A guardrail runs 8.4 m along a raised deck with posts only at its ends. This part ties the top rail to the middle rail, so that a person leaning on one loads both.

1. Both rails are square steel tubes, 40 x 40 x 4 mm, with corners rounded to 8 mm. The clear height between them is 490 mm.
2. There are twelve places on each side of the deck, 650 mm apart.
3. People lean on the top rail with 300 N per metre, outward.
4. No edge may catch clothing or hands.
5. Indoors, with dust and some spatter.
6. 480 a year.

At 480 a year this is the most frequent piece of the guardrail, so it should need one saw cut and two welds. It is square tube, 40 x 40 x 3 mm, 490 mm long, without holes or shaped ends.

Using the middle rail's own width puts the ties flush with it on both sides, and with the top rail on the outside: no edge of a tie sticks out to catch a sleeve. Only across the rails, and on the inside of the top one, does the weld run along flat joints. On the flush faces the rail's rounded edge falls away from the saw cut, by 2 mm at the inside of the tube's wall and 8 mm at its outside, or 3 and 10 mm at the top rail; these grooves must be filled and ground flush.

The load on one is small. A pitch of 650 mm collects 300 x 0.65 = 195 N; the top rail asked for below keeps nearly all of it. If someone leans on the middle rail instead, and the tie passes it all up, 195 N over the full height of 490 mm, since the middle rail twists too easily to hold the tie's foot, on 4,660 mm³ is 21 N/mm². Strength would allow a thinner tube, but the joint must be stiff to make the rails share, and a 3 mm wall is easy to weld without burning through. The ties do not replace posts: over 8.4 m two rails of 40 x 40 mm bend far too much to lean on. At 150 N per metre each they sag 5 x 0.15 x 8,380⁴ / (384 x 210,000 x 111,000) = 410 mm if their ends can turn, and still 80 mm if these are held fast; the bridges over the deck, which bring in the other side's rails, can at best halve that. Posts in between are ruled out, because parts of the carriage pass under the middle rail. The top rail's designer is therefore asked for a tube of 160 x 80 x 5 mm in place of the 40 x 40 mm one, laid flat, with the same underside and outer face: alone it sags 13 mm, and the ties, which are drawn to its underside, stay 490 mm long. Its rounded inner edge overhangs them by 120 mm. The designer of the bridges, which are bolted through it, is asked to set them 40 mm higher, with M8 x 110 screws and sleeves of 75 mm, and that of the upper end rail to make it 240 mm shorter. With a top rail of 40 x 40 mm the guardrail must not be built. S235, painted with the rail.

CAD program (build123d, mm):

```python
"""Baluster."""

from build123d import *

DECK = 3700
RAILING = 40
RAILING_WALL = 3
MID_RAIL_Z = 4250
HANDRAIL_H = 1100
TOP_RAIL_BOTTOM = DECK + HANDRAIL_H - RAILING  # stays here, however high the top rail itself is


def box_tube(w, h, wall, length, radius=None):
    """Hollow section along z, from 0."""
    radius = radius or 2 * wall
    with BuildPart() as tube:
        with BuildSketch():
            RectangleRounded(w, h, radius)
            RectangleRounded(w - 2 * wall, h - 2 * wall, radius - wall, mode=Mode.SUBTRACT)
        extrude(amount=length)
    return tube.part


length = TOP_RAIL_BOTTOM - MID_RAIL_Z - RAILING / 2
wall = RAILING_WALL

result = box_tube(RAILING, RAILING, wall, length)
```
